Under each motor of a camera drone sits a round pod with a speed controller inside. Please design its bottom lid, which comes off for service.

Datum: the motor's axis, with z = 0 at the pod's flat lower rim.
- The pod is 61 mm across. Four bosses of 4.2 mm radius stand on a 55 mm circle, at 45° to the arm. An M2.5 screw comes up through each from below, parallel to the axis. The pod's walls and bosses lean 8° to it, so at the rim they stand 0.8 mm nearer the frame; slots in the bosses make room for the screws.
- The controller's open face is at z = +7.4. Its parts and the motor's soldered leads stand down from there and need more room than the rim leaves; the leads come through 18.3 mm from the axis. The supply and signal wires, soldered 23 to 24 mm from the axis, lie flat on it and take 2.6 mm.
- A clear lens sits on the axis: a 15.8 mm stem that passes through the lid, and a 19 mm flange that rests inside on a flat.

The controller warms the pod, so air should get through. Dust, damp grass and knocks on the ground are normal. Quantity: 12,000 a year.

The rim leaves 7.4 mm under the controller, which is too little, so the lid can't be flat. I sink its middle into a dish 3 mm deep, which gives 10.4 mm out to 20 mm from the axis. Beyond the dish it stays 7.4 mm, enough for the supply and signal wires, which take 2.6 mm. The controller's tall parts must stand over the dish's floor.

PA6-GF30 stands the knocks, and moulding gives dish, holes and vents in one shot. The wall is 2 mm throughout. Both bends of the dish have R1 on the hollow side and R3 on the other, so the wall stays even and no sharp corner starts a crack.

The rim is a 60 mm circle with lobes at the screws, just inside the pod's outline except at the end away from the frame. There the pod's lean leaves the lid proud, by up to 0.8 mm at the two lobes, which does no harm. The holes are 2.7 mm for M2.5.

In the dish's floor a 16 mm hole takes the lens's stem with 0.1 mm all round. Twelve radial slots, each 7 × 2 mm, let air through. They start 12 mm from the axis, clear of the lens's flange, and open about 158 mm² in all.

The model, in FreeCAD:

```python
"""Pod cover. z = 0 is the motor's foot, so the pod's lower rim lies at z = -14."""

import math
import FreeCAD as App
import Part
from FreeCAD import Vector

CORNER_R = 1
SMALL_CLEAR = 2.7
POD_R = 30.5
POD_SCREW_R = 27.5
POD_BOSS_R = 4.2
MOUNT_T, POD_DEPTH, LID_T, DISH = 2.5, 11.5, 2, 3
DISH_INSIDE, DISH_OUTSIDE = (20.2, 23.5), (21, 24.3)  # radii at the floor and the rim of the pod cover's dish
POD_BOTTOM = -MOUNT_T - POD_DEPTH
LENS_D = 16


def polar(r, angle):
    return r * math.cos(math.radians(angle)), r * math.sin(math.radians(angle))


POD_SCREWS = [polar(POD_SCREW_R, 45 + 90 * k) for k in range(4)]


def pod_outline(z, inset=0):
    rim_r = POD_R - 0.5 - inset
    boss_r = POD_BOSS_R - 0.1 - inset
    fillet_r = 3 + inset
    # angle between a boss and the centres of the fillets beside it
    far, near = rim_r + fillet_r, boss_r + fillet_r
    swing = math.degrees(math.acos((far**2 + POD_SCREW_R**2 - near**2) / (2 * far * POD_SCREW_R)))

    def fillet_points(angle, side):
        """Points of a fillet on the rim, at its middle and on the boss."""
        centre = Vector(*polar(far, angle + side * swing), z)
        to_rim = (Vector(0, 0, z) - centre).normalize()
        to_boss = (Vector(*polar(POD_SCREW_R, angle), z) - centre).normalize()
        to_middle = (to_rim + to_boss).normalize()
        return [centre + d * fillet_r for d in (to_rim, to_middle, to_boss)]

    edges = []
    for k in range(4):
        angle = 45 + 90 * k
        rim_1, middle_1, boss_1 = fillet_points(angle, -1)
        rim_2, middle_2, boss_2 = fillet_points(angle, 1)
        boss_tip = Vector(*polar(POD_SCREW_R + boss_r, angle), z)
        rim_middle = Vector(*polar(rim_r, angle + 45), z)
        next_rim = Vector(*polar(rim_r, angle + 90 - swing), z)
        edges += [
            Part.Arc(rim_1, middle_1, boss_1).toShape(),
            Part.Arc(boss_1, boss_tip, boss_2).toShape(),
            Part.Arc(boss_2, middle_2, rim_2).toShape(),
            Part.Arc(rim_2, rim_middle, next_rim).toShape(),
        ]
    return Part.Wire(edges)


def slot(length, width, r, angle, z, height):
    """Upright slot, lying radially with its middle at radius r."""
    h = width / 2
    x1, x2 = r - length / 2 + h, r + length / 2 - h
    wire = Part.Wire([
        Part.LineSegment(Vector(x1, -h, z), Vector(x2, -h, z)).toShape(),
        Part.Arc(Vector(x2, -h, z), Vector(x2 + h, 0, z), Vector(x2, h, z)).toShape(),
        Part.LineSegment(Vector(x2, h, z), Vector(x1, h, z)).toShape(),
        Part.Arc(Vector(x1, h, z), Vector(x1 - h, 0, z), Vector(x1, -h, z)).toShape(),
    ])
    solid = Part.Face(wire).extrude(Vector(0, 0, height))
    return solid.rotated(Vector(0, 0, 0), Vector(0, 0, 1), angle)


floor = POD_BOTTOM - DISH
taper_inset = LID_T * math.tan(math.radians(3))
cover = Part.makeLoft([pod_outline(POD_BOTTOM), pod_outline(POD_BOTTOM - LID_T, taper_inset)], True, True)
cover = cover.fuse(Part.makeCone(*DISH_OUTSIDE, DISH, Vector(0, 0, floor - LID_T)))
cover = cover.cut(Part.makeCone(*DISH_INSIDE, DISH, Vector(0, 0, floor))).removeSplitter()

for radii, r in (((DISH_INSIDE[0], DISH_OUTSIDE[1]), CORNER_R), ((DISH_OUTSIDE[0], DISH_INSIDE[1]), CORNER_R + LID_T)):  # the wall stays even round both bends
    rims = [e for e in cover.Edges if isinstance(e.Curve, Part.Circle) and round(e.Curve.Radius, 1) in radii]
    cover = cover.makeFillet(r, rims)

holes = [Part.makeCylinder(SMALL_CLEAR / 2, LID_T, Vector(x, y, POD_BOTTOM - LID_T)) for x, y in POD_SCREWS]
# lens and vents
holes.append(Part.makeCylinder(LENS_D / 2, LID_T, Vector(0, 0, floor - LID_T)))
for angle in (0, 90, 180, 270):
    for step in (-18, 0, 18):
        holes.append(slot(7, 2, 15.5, angle + step, floor - LID_T, LID_T))
cover = cover.cut(holes)

result = cover
Part.show(result)
```
